An optical readhead on a moving carriage reads a scale on the wall of the base. This part carries the head and lets a fitter set it from above while the axis runs. Datum: x = 0 on the line of two carriage holes, positive towards the scale; y = 0 midway between them; z = 0 at the ceiling of the carriage's cavity.

- The carriage has holes at y = ±26, reached from above, in which M3 screws have 0.3 mm of play either way.
- The scale's face is at x = 25.8. The head must ride 2.1 mm off it.
- Head: 10 mm wide, 35 mm long, 13.5 mm high. Its top goes at z = -11.5. Two M3 screws, at y = ±6 on its middle, come from below.
- The head must sit parallel to the bracket without measuring.
- Cavity: x from -7 to 26, |y| up to 34.
- Clean air, 15 to 25 °C; 80 a year.

Setting from above means that the carriage screws must pull the bracket up against the ceiling. The bracket therefore has a flat bar, 10 x 62 x 5 mm, with an M3 thread through each end. With the screws loosened it shifts 0.3 mm either way, or turns by about 0.6 / 52 rad, 0.7°.

From the middle of the bar a tongue 24 mm wide reaches to x = 23.7, exactly 2.1 mm short of the scale. Below its end a block comes down to z = -11.5 as the head's seat. It is deep enough for M3 threads 7 mm long.

Behind the seat a shoulder stands 1.5 mm lower. The head's back is pushed against it before the screws are tightened, which makes head and bracket parallel with no gauge.

The inside corners between bar and tongue have a radius of 5.5 mm for the cutter. It is milled from 6061-T6 flat bar and anodised, in one piece, so no second joint can shift the setting.

The model, in build123d:

```python
"""Readhead bracket."""

from collections import namedtuple
from build123d import *

CHANNEL_W = 152
BUMPER_D = 14
POST_Z = 62.5
LID_R = 5.5
SCALE_T = 0.2
RIDE = 2.1
HEAD_W = 10
HEAD_SCREW_Y = (-6, 6)
HEAD_X = CHANNEL_W / 2 - SCALE_T - RIDE - HEAD_W / 2
BRACKET_X = 50
BRACKET_Y = 26
BRACKET_Z = 74
BRACKET_W, BRACKET_T, TONGUE_W, SHOULDER = 10, 5, 24, 1.5
Holes = namedtuple("Holes", "name at along d depth tap thread cbore ream sink", defaults=(0, 0, None, None, 0))
PITCH = {3: 0.5, 4: 0.7, 5: 0.8, 6: 1, BUMPER_D: 1}
UP = (0, 0, 1)
DOWN = (0, 0, -1)
SIDES = (-1, 1)
HANGS = (Align.CENTER, Align.CENTER, Align.MAX)


def tapped(name, at, along, m, thread, depth=None):
    return Holes(name, at, along, round(m - PITCH[m], 1), depth or thread + 3 * PITCH[m], m, thread)


HEAD_THREADS = tapped("readhead screws", [(HEAD_X - BRACKET_X, y, POST_Z - BRACKET_Z) for y in HEAD_SCREW_Y], UP, 3, 7)
BRACKET_HOLES = [HEAD_THREADS, tapped("bracket screws", [(0, s * BRACKET_Y, 0) for s in SIDES], DOWN, 3, BRACKET_T, BRACKET_T)]


def mouths(holes, sunk=0):
    """A place in each hole, so far under its mouth, with z pointing out."""
    way = Vector(holes.along)
    return [Plane(Vector(p) + way * sunk, z_dir=-way).location for p in holes.at]


def drill(table):
    """Cuts a table of holes into the part that is being built."""
    for holes in table:
        with Locations(mouths(holes)):
            for d, depth in ((holes.d, holes.depth), (holes.tap, holes.thread), holes.cbore or (0, 0), holes.ream or (0, 0)):
                if d:
                    Cylinder(d / 2, depth, align=HANGS, mode=Mode.SUBTRACT)
            if holes.sink:
                Cone(0, holes.sink / 2, holes.sink / 2, align=HANGS, mode=Mode.SUBTRACT)


reach, drop = HEAD_X + HEAD_W / 2 - BRACKET_X, BRACKET_Z - POST_Z
with BuildPart() as bracket:
    with BuildSketch() as outline:
        Rectangle(BRACKET_W, 2 * BRACKET_Y + BRACKET_W)
        Rectangle(reach, TONGUE_W, align=(Align.MIN, Align.CENTER))
        fillet(outline.vertices().sort_by_distance((BRACKET_W / 2, 0))[:2], LID_R)
    extrude(amount=-BRACKET_T)
    with Locations((reach - HEAD_W / 2, 0)):
        Box(HEAD_W, TONGUE_W, drop, align=HANGS)
    with Locations((reach - HEAD_W - SHOULDER / 2, 0)):
        Box(SHOULDER, TONGUE_W, drop + SHOULDER, align=HANGS)
    drill(BRACKET_HOLES)

result = bracket.part
```
